Design the member that crosses the rear of a motion platform's floor frame and passes the load of one leg pair to the building. Datum: the floor under the platform's middle, y forward.

- Side rails, 40 mm high with tops at z = 115, have their inner faces at x = ±775.
- Other rails butt against its rear face at y = -605 and its front face at y = -515, at x = 0 and ±460.
- A leg bracket's plate rests on its top, forward of y = -535, within x = ±70.
- A round floor post, 70 mm across with its top at z = 75, stands under x = 0, y = -560. An M16 socket screw with a 24 mm head comes down from above at that point into the floor.

The legs push or pull up to 23 kN there. Dry hall. We need 5 a year.

The neighbours ask for a straight bar 1550 mm long, 90 mm wide and 40 mm high, with a way through for the floor screw. Standard 90 × 40 × 4 mm S355 tube gives those outside faces, welds to the other rails and needs only square saw cuts.

The screw should not clamp across the hollow section, because that would squeeze the tube. So the top wall has a 25 mm hole that lets the 24 mm head pass, and the bottom wall a 17.5 mm hole. The head presses the bottom wall on the post, with 23,000 / 212 = 108 MPa at 23 kN. The post is welded on all round, or a pull would bend the thin wall.

The top hole ends at y = -547.5, 12.5 mm behind the bracket's plate, so the screw can still be reached once the plate is on. Both holes are drilled in a jig, each from its own side.

The part in OpenSCAD (millimetres):

```openscad
// Rear cross member. The anchor screw goes in through the wide hole on top, and bears on the bottom wall.
//
// x runs along the tube from its left end, y forward and z up. The origin is the middle of the section at that end: x = -775, y = -560, z = 95 from the brief's datum.

$fn = 96;
eps = 0.01;

CLEARANCE = 17.5;  // for the M16 anchor screw
FLAT_TUBE = [90, 40, 4, 6];  // width, height, wall, corner radius
BASE_W = 1730;
ANCHOR_ACCESS = 25;

RAIL_W = FLAT_TUBE[0];
length = BASE_W - 2 * RAIL_W;  // between the side rails

w = FLAT_TUBE[0];
h = FLAT_TUBE[1];
wall = FLAT_TUBE[2];
r = FLAT_TUBE[3];

module rounded_rectangle(w, h, r) {
    offset(r = r)
        square([w - 2 * r, h - 2 * r], center = true);
}

module tube() {
    rotate([90, 0, 90])
        linear_extrude(length)
            difference() {
                rounded_rectangle(w, h, r);
                rounded_rectangle(w - 2 * wall, h - 2 * wall, r - wall);
            }
}

// A hole through a wall, down from its outer face.
module bore(d, depth) {
    translate([0, 0, -depth - eps])
        cylinder(d = d, h = depth + 2 * eps);
}

difference() {
    tube();

    // top wall
    translate([length / 2, 0, h / 2])
        bore(ANCHOR_ACCESS, wall);

    // bottom wall
    translate([length / 2, 0, -h / 2])
        rotate([180, 0, 0])
            bore(CLEARANCE, wall);
}
```
